- Upper body of a folding pocket quadcopter; upper bearing and open stop for its four arms. 50,000 a year.
- Datum: ground under the body's centre; x left, y aft, z up, in mm.
- Arm journals: 7.5 diameter at (±26.7, ±48.4), z 14 to 17; two wires leave each toward the middle.
- Arms: 10 wide at the root, open 12° beyond square. Folded, they and their propellers pass the flanks up to z 21.8.
- Lower body: meets at z 2.1; four 1.7 mm screws from below at (±14.5, ±48.9), seats at z 17.2.
- Nose: lamp lenses 14.6 × 4.8 at x ±21.6, z 10.8; camera 9 wide, tilting on 2 mm pins at y −62.6, z 11.
- Switch plunger: (0, 18.5), top at z 22.2; flat objects mustn't press it.
- Load: 5 N at an open arm's tip, 52.5 from its journal.
- Tool: one side core at most.

Mass and volume point to a thin ABS moulding, with 1.0 mm walls and 1.2 mm flanks. The core forms both flank openings from below, where their ends lean 3° to close on the cavity. That keeps the one side core for the three nose windows.

The openings rise to z 22.5, 0.7 mm over the propellers. Their ends stop the open arms about 5 mm from the journal, where 5 N at the tip grows about tenfold. A 1.3 mm wall and a rib therefore tie each end to its journal's socket. The socket's 3 mm wire slot ends under the roof, so its root stays a closed ring.

A raised stripe, 24 mm wide, runs down the middle. It is hollowed inside ahead of the button and behind it, but not at its edges, which back two 1.2 mm ribs. The button is a flush tongue in the stripe, freed by a 0.8 mm slot and bending at a 3.2 mm neck. Its stem hangs 0.25 mm over the plunger.

The model, in build123d:

```python
"""Shell."""

import functools
import math
from build123d import *

DRAFT = 1.0
RIB_DRAFT = 0.6
SHUT_OFF = 3.0  # the lean of an edge at which the halves of a mould close on each other, as at the ends of the flank openings
WALL = 1.0
FLANK_WALL = 1.2
ROOT_R = 0.5
GAP = 0.1
HALF_WIDTH = 64.5 / 2
NOSE_Y, NOSE_FALL = -66.1, (7.0, 2.0, 24)
TAIL_Y, TAIL_FALL = 70.5, (8.0, 4.4, 20)
CROWN_Z, CROWN_FALL = 29.5, (3.2, 2.6, 10)
RIM_Z = 2.1
NOSE_PROFILE = [(0, 0), (0.2, 6), (0.85, 13), (3.4, 20.2), (7.4, 24.2), (14.2, 26.8), (28, 28.2)]  # (behind the nose, height)
BACK_PROFILE = [(-15, 29.0), (5, 29.45), (27, 29.35)]  # (y, height)
TAIL_PROFILE = [(21.5, 27.9), (11.5, 25.8), (5.2, 22.4), (2, 17), (0.6, 9), (0, 0)]  # (before the tail, height)
STRIPE_WIDTH, STRIPE_RISE, STRIPE_END_Z, STRIPE_END_R = 24.0, 0.7, 3.6, 3.5
STRIPE_CORES_Y, STRIPE_CORE_X, STRIPE_CORE_R = [(-58, 6), (26, 63)], 9.2, 2.0  # hollows under the stripe, ahead of the button and behind it
SHELL_RIB = 1.2  # the spine's upper part, at its root
FRONT_PANEL = [(11, -62.3), (21.8, -53.3), (27.7, -50.2), (27.7, -20.5), (11, -9)]
FRONT_POCKET = [(15.5, -29.5), (24.3, -35.5), (24.3, -16), (15.5, -10)]
REAR_PANEL = [(11, 3.1), (27.7, 17.3), (27.7, 52), (11, 60)]
REAR_POCKET = [(15.4, 5), (24.8, 13), (24.8, 31.6), (15.4, 24)]
PANEL_RISE, POCKET_RISE = 0.5, 0.2
SHOULDER_TIGHTENING, SHOULDER_R = 0.3, 0.7
ARCH = [(-56, 11), (-54.4, 15), (-51.2, 18.6), (-46.4, 20.6), (-37, 21.7), (-20, 22.2), (0, 22.5), (25, 22.4), (42, 21.5), (49.4, 19.8), (53.6, 17.1), (56.5, 11)]  # (y, z) over the arm bay
ARCH_X, ROOT_WALL_X, ROOT_WALL = 29.5, 31.3, 1.3  # over each arm's root a wall stands back from the flank
LAMP_X = 21.6
LAMP_Z = 10.8
LAMP_LENGTH = 14.8
LAMP_HEIGHT = 5.0
CAMERA_Y = -62.6
CAMERA_Z = 11.0
CAMERA_WIDTH = 9.0
CAMERA_PIN_D = 2.0
CAMERA_WINDOW_Z = (5.0, 16.3)
CHEEK_X = 5.1
CHEEK_THICK = 1.3
CHEEK_BACK_Y = -60.2
BUTTON_Y, BUTTON_D, BUTTON_SLOT, BUTTON_NECK, BUTTON_ROOT_Y = 17.2, 11.2, 0.8, 3.2, 8.2  # a tongue of the shell
BUTTON_STEM_D, BUTTON_PLAY = 1.8, 0.25
HINGE_X, HINGE_Y, SWEEP = 26.7, 48.4, 12
FOLD = {-1: 114, 1: 100.5}  # front, rear
COLLAR_WIDTH = 10.0
AXIS_Z = 8.4
COLLAR_TOP_Z = 14.0
ARM_EDGE_R = 0.7
SCREW_PLATE = 1.2
HINGE_FLOAT = 0.25
TRUNNION_D = 7.5
SOCKET_D = 9.7
WIRE_SLOT = 3.0
WIRE_SLOT_Z = 22.5
STOP_PLAY = 0.03
FLOOR_Z = 0.6
PAD_Y = 42.2
SPINE_X = 11.0
SPINE_WALL = 1.4
SPINE_TOP_Z = 20.0
TOWER_X = 14.5
TOWER_Y = 48.9
TOWER_SEAT_Z = 16.0
BOSS_D = 3.7
BOSS_CORE_Z = 25.2
FORK_SLIT, FORK_Z = 1.2, 15.5  # pinches a motor's two leads
BODY_SCREW = (1.7, 6, 3.2, 1.41)
PILOT = 0.78
BOARD_Z = 16.4
BOARD_THICK = 0.8
SWITCH_Y = 18.5
SWITCH_HEIGHT = 5.0
BOARD_TOP_Z = BOARD_Z + BOARD_THICK
FLOOR_TOP_Z = FLOOR_Z + WALL
BUTTON_STEM_Z = BOARD_TOP_Z + SWITCH_HEIGHT + BUTTON_PLAY
FORK_Y = PAD_Y + SPINE_WALL + FORK_SLIT / 2 - (FORK_Z - FLOOR_TOP_Z) * math.tan(math.radians(RIB_DRAFT))
CORNERS = {"front left": (1, -1, -1, 33), "front right": (-1, -1, 1, 137), "rear left": (1, 1, 1, 106), "rear right": (-1, 1, -1, 54)}


def tan(degrees):
    return math.tan(math.radians(degrees))


def flat(points):
    """A face in XY through the corners (x, y) or (x, y, radius)."""
    face = Face(Wire.make_polygon([p[:2] for p in points]))
    for p in points:
        if len(p) > 2:
            face = face.fillet_2d(p[2], [face.vertices().sort_by_distance((*p[:2], 0))[0]])
    return face if face.normal_at().Z > 0 else -face


def both_sides(points):
    """A half outline on +x, closed by its mirror image."""
    return [*points, *((-p[0], *p[1:]) for p in reversed(points))]


def oblong(x0, x1, y0, y1):
    return flat([(x0, y0), (x1, y0), (x1, y1), (x0, y1)])


def prism(face, z0, z1, draft=0.0):
    """A face of XY drawn from z0 to z1, narrowing by the draft."""
    solid = Solid.extrude(Pos(0, 0, z0) * face.face(), (0, 0, z1 - z0))
    sides = [f for f in solid.faces() if abs(f.normal_at().Z) < 0.5]
    return solid.draft(sides, Plane((0, 0, z0), z_dir=(0, 0, z1 - z0)), draft) if draft else solid


def peg(x, y, d, z0, z1, draft=0.0):
    """A round of diameter d at z0, narrowing toward z1 by the draft."""
    base, height = Plane((x, y, z0), x_dir=(1, 0, 0), z_dir=(0, 0, z1 - z0)), abs(z1 - z0)
    return Solid.make_cone(d / 2, d / 2 - height * tan(draft), height, base) if draft else Solid.make_cylinder(d / 2, height, base)


def lead_in(x, y, d, z, way, size=0.3):
    """The chamfer at the mouth of a bore of diameter d, which runs from z up (1) or down (-1)."""
    return peg(x, y, d + 2 * size, z, z + way * (size + GAP), 45)


def mirrored(shape):
    return shape.mirror(Plane.YZ)


def side_profile(t):
    """The (y, z) points of the skin at t, from -1 on the right flank to 1 on the left."""
    nose, tail, crown = (bow * t * t + corner * abs(t) ** power for bow, corner, power in (NOSE_FALL, TAIL_FALL, CROWN_FALL))
    tight = 1 - SHOULDER_TIGHTENING * t ** 8
    points = [(NOSE_Y + nose + d * tight, z) for d, z in NOSE_PROFILE] + BACK_PROFILE + [(TAIL_Y - tail - d * tight, z) for d, z in TAIL_PROFILE]
    return [Vector(0, y, z * (1 - crown / CROWN_Z)) for y, z in points]


def profile_curve(points):
    middle = side_profile(0)
    steps = [math.sqrt((b - a).length) for a, b in zip(middle, middle[1:])]
    return Edge.make_spline(points, parameters=[sum(steps[:k]) / sum(steps) for k in range(len(middle))])


def skin_points(t, rise):
    """The skin's section at t, standing out by rise."""
    step = math.copysign(0.025, t)
    here, beside = side_profile(t), side_profile(t + step)
    curve, points = profile_curve(here), []
    for p, q in zip(here, beside):
        along = curve.tangent_at(p)
        out = Vector(0, -along.Z, along.Y)
        slope = out.dot(q - p) / (step * HALF_WIDTH)
        p += out * rise * math.hypot(1, slope)
        points.append(Vector(t * (HALF_WIDTH - (p.Z - RIM_Z) * tan(DRAFT)), p.Y, p.Z))
    return points


@functools.cache
def skin(rise=0.0, reach=HALF_WIDTH):
    """The body's outer form, lofted from flank to flank and grown by rise, out to x = reach."""
    shares = (0, 0.2, 0.4, 0.58, 0.73, 0.84, 0.915, 0.965, 1)
    sections = [skin_points(s * reach / HALF_WIDTH, rise) for s in (*(-s for s in shares[:0:-1]), *shares)]
    return Solid.make_loft([Wire([profile_curve(points), Edge.make_line(points[-1], points[0])]) for points in sections])


def within(depth):
    """What lies deeper than depth under the skin."""
    return skin(-depth, HALF_WIDTH - FLANK_WALL * depth / WALL)


def arch_opening():
    """The left flank's opening; its ends lie along the open arms, and stop them at the top of their collars."""
    with BuildPart() as opening:
        with BuildSketch(Plane.YZ.offset(ARCH_X)):
            with BuildLine():
                Spline(*ARCH)
                Polyline(ARCH[-1], (ARCH[-1][0], -5), (ARCH[0][0], -5), ARCH[0])
            make_face()
        extrude(amount=HALF_WIDTH)
        near, far, touch = ARCH_X - 2, ARCH_X + HALF_WIDTH + 2, COLLAR_TOP_Z - ARM_EDGE_R
        clear = COLLAR_WIDTH / 2 + STOP_PLAY - (touch - AXIS_Z) * tan(DRAFT) + (touch + 5) * tan(SHUT_OFF)
        flank = lambda x: HINGE_Y + (x - HINGE_X) * tan(SWEEP) + clear / math.cos(math.radians(SWEEP))
        rear = [(far, flank(HALF_WIDTH + 2)), (HALF_WIDTH + 2, flank(HALF_WIDTH + 2)), (near, flank(near))]
        add(prism(flat([*((x, -y) for x, y in reversed(rear)), *rear]), -5, CROWN_Z, SHUT_OFF), mode=Mode.INTERSECT)
    return opening.part


def lamp_window(more=0.0, back=-56.5):
    """The left lamp's window, drawn along y from ahead of the nose to back."""
    with BuildPart() as window:
        with BuildSketch(Plane.XZ.offset(-back)):
            with Locations((LAMP_X, LAMP_Z)):
                SlotOverall(LAMP_LENGTH + 2 * more, LAMP_HEIGHT + 2 * more)
        extrude(amount=back - NOSE_Y + 3)
    return window.part


def camera_window():
    return prism(oblong(-CAMERA_WIDTH / 2 - 0.25, CAMERA_WIDTH / 2 + 0.25, NOSE_Y - 3, CAMERA_Y), *CAMERA_WINDOW_Z)


def spine_wall(z0, z1, thick):
    """The left rib: the upper part of the spine's wall, whose lower part stands on the lower body and stops the folded arm. Each end turns out toward the flank."""
    x, y, ends = SPINE_X - SPINE_WALL / 2, PAD_Y + SPINE_WALL / 2, {}
    for end in FOLD:
        lean = FOLD[end] - SWEEP - 90
        clear = COLLAR_WIDTH / 2 + SPINE_WALL / 2 - (AXIS_Z - FLOOR_TOP_Z) * tan(RIB_DRAFT) + STOP_PLAY
        ends[end] = HINGE_X - (HINGE_Y - y) * tan(lean) - clear / math.cos(math.radians(lean))
    with BuildLine() as path:
        FilletPolyline((ends[-1], -y), (x, -y), (x, y), (ends[1], y), radius=1.5)
    band = Face(path.wire().offset_2d(thick / 2))
    return prism(band if band.normal_at().Z > 0 else -band, z0, z1, RIB_DRAFT)


def camera_seat(way):
    """The room of the camera's pins: open back and down for the shell (1), forward and up for the chassis (-1)."""
    r = CAMERA_PIN_D / 2 + GAP
    with BuildPart() as seat:
        with BuildSketch(Plane.YZ):
            corner = flat([(-r, r, r), (-r, -12), (12, -12), (12, r)])
            add(Location((CAMERA_Y, CAMERA_Z), 90 - 90 * way) * corner)
        extrude(amount=CHEEK_X + CHEEK_THICK + 1, both=True)
    return seat.part


def shell_fittings():
    """What hangs from the shell's left half, before it is trimmed to the skin."""
    with BuildPart() as fittings:
        add(spine_wall(CROWN_Z + 1, SPINE_TOP_Z + 2 * GAP, SHELL_RIB))
        for end in FOLD:
            y, socket_z = end * HINGE_Y, COLLAR_TOP_Z + HINGE_FLOAT
            add(peg(HINGE_X, y, SOCKET_D, socket_z, CROWN_Z, -RIB_DRAFT))
            # a wall and a rib tie the corner that stops the open arm back to the hinge's socket
            for x0, x1 in ((ROOT_WALL_X - ROOT_WALL, ROOT_WALL_X), (HINGE_X, HINGE_X + WALL)):
                add(prism(oblong(x0, x1, y, end * TAIL_Y), socket_z, CROWN_Z, -RIB_DRAFT))
            add(peg(HINGE_X, y, TRUNNION_D + 2 * GAP + 0.05, COLLAR_TOP_Z, CROWN_Z + 1, RIB_DRAFT), mode=Mode.SUBTRACT)
            add(lead_in(HINGE_X, y, TRUNNION_D + 2 * GAP, socket_z, 1), mode=Mode.SUBTRACT)
            to_fork = Location((HINGE_X, y), math.degrees(math.atan2(end * FORK_Y - y, TOWER_X - HINGE_X)))
            add(prism(to_fork * oblong(0, SOCKET_D / 2 + 1, -WIRE_SLOT / 2, WIRE_SLOT / 2), COLLAR_TOP_Z, WIRE_SLOT_Z, DRAFT), mode=Mode.SUBTRACT)
            boss_z = TOWER_SEAT_Z + SCREW_PLATE
            add([peg(TOWER_X, end * TOWER_Y, BOSS_D, boss_z + 0.3, CROWN_Z, -DRAFT), peg(TOWER_X, end * TOWER_Y, BOSS_D, boss_z + 0.3, boss_z, 45)])
            add(peg(TOWER_X, end * TOWER_Y, round(PILOT * BODY_SCREW[0], 2), boss_z, BOSS_CORE_Z), mode=Mode.SUBTRACT)
        cheek = prism(oblong(CHEEK_X - 0.15, CHEEK_X + CHEEK_THICK + 0.15, NOSE_Y - 2, CHEEK_BACK_Y), CROWN_Z, CAMERA_Z - 3, RIB_DRAFT)
        add(cheek - camera_seat(1))
    return fittings.part


def stripe_core(front, back, more=0.0):
    """A hollow under the stripe, which keeps the wall even. The stripe's edges stay thick: they back the ribs, and lead the melt."""
    plan = flat(both_sides([(STRIPE_CORE_X + more, y, 2 * STRIPE_CORE_R) for y in (front - more, back + more)]))
    core = (skin(STRIPE_RISE - WALL + more, STRIPE_WIDTH) & prism(plan, AXIS_Z, CROWN_Z + 1)).solid()
    return core.fillet(STRIPE_CORE_R, core.faces().sort_by(Axis.Z)[-1].edges())


def button_slot():
    """The slot that frees the button: a ring, open toward the nose, where its two ends run along the tongue's neck."""
    with BuildSketch() as slot:
        for grow, mode in ((BUTTON_SLOT, Mode.ADD), (0, Mode.SUBTRACT)):
            with Locations((0, BUTTON_Y)):
                Circle(BUTTON_D / 2 + grow, mode=mode)
            add(oblong(-BUTTON_NECK / 2 - grow, BUTTON_NECK / 2 + grow, BUTTON_ROOT_Y, BUTTON_Y), mode=mode)
    return prism(slot.sketch, CROWN_Z - 2 * WALL, CROWN_Z + 2)


@functools.cache
def make_shell():
    with BuildPart() as shell:
        add(skin())
        fillet([e for e in shell.edges() if abs(e.center().X) > ARCH_X and e.center().Z > RIM_Z], SHOULDER_R)
        # two raised panels on each shoulder, each with a pocket in its inner end
        for panel, pocket in ((FRONT_PANEL, FRONT_POCKET), (REAR_PANEL, REAR_POCKET)):
            for plan, rise in ((flat(panel) - flat(pocket), PANEL_RISE), (flat(panel) & flat(pocket), POCKET_RISE)):
                left = prism(plan, 15, 35)
                add(skin(rise, 29) & Compound([left, mirrored(left)]))
        # the middle stripe, which ends round under the camera
        with BuildPart(mode=Mode.PRIVATE) as stripe:
            with BuildSketch(Plane.XZ):
                add(flat(both_sides([(STRIPE_WIDTH / 2, STRIPE_END_Z, STRIPE_END_R), (STRIPE_WIDTH / 2, 35)])))
            extrude(amount=-NOSE_Y + 3)
            add(prism(oblong(-STRIPE_WIDTH / 2, STRIPE_WIDTH / 2, 0, TAIL_Y + 3), -1, 35))
            add(skin(STRIPE_RISE, STRIPE_WIDTH), mode=Mode.INTERSECT)
        add(stripe.part)
        add(within(WALL), mode=Mode.SUBTRACT)
        add([stripe_core(*ends) for ends in STRIPE_CORES_Y], mode=Mode.SUBTRACT)
        split(bisect_by=Plane.XY.offset(RIM_Z))
        add([arch_opening(), mirrored(arch_opening()), lamp_window(), mirrored(lamp_window()), camera_window()], mode=Mode.SUBTRACT)
        # ribs, hinge sockets, screw bosses and camera cheeks
        fittings = shell_fittings()
        add(within(WALL / 2) & Compound([*fittings.solids(), *mirrored(fittings).solids()]))
        # ribs, sockets and bosses run into the roof with a radius
        roof = shell.faces().sort_by(SortBy.AREA)[-1]
        bores = [shell.faces().filter_by(GeomType.BSPLINE).sort_by_distance((side * HINGE_X, end * HINGE_Y, WIRE_SLOT_Z))[0] for side, end, *_ in CORNERS.values()]
        fillet([e for face in (roof, *bores) for e in face.edges() if e.center().Z > COLLAR_TOP_Z + 1 and STRIPE_CORE_X < abs(e.center().X) < ROOT_WALL_X - WALL], ROOT_R)
        add(button_slot(), mode=Mode.SUBTRACT)
        add(peg(0, SWITCH_Y, BUTTON_STEM_D, BUTTON_STEM_Z, CROWN_Z, -RIB_DRAFT))  # clear of the switch at rest
    return shell.part


result = make_shell()
```
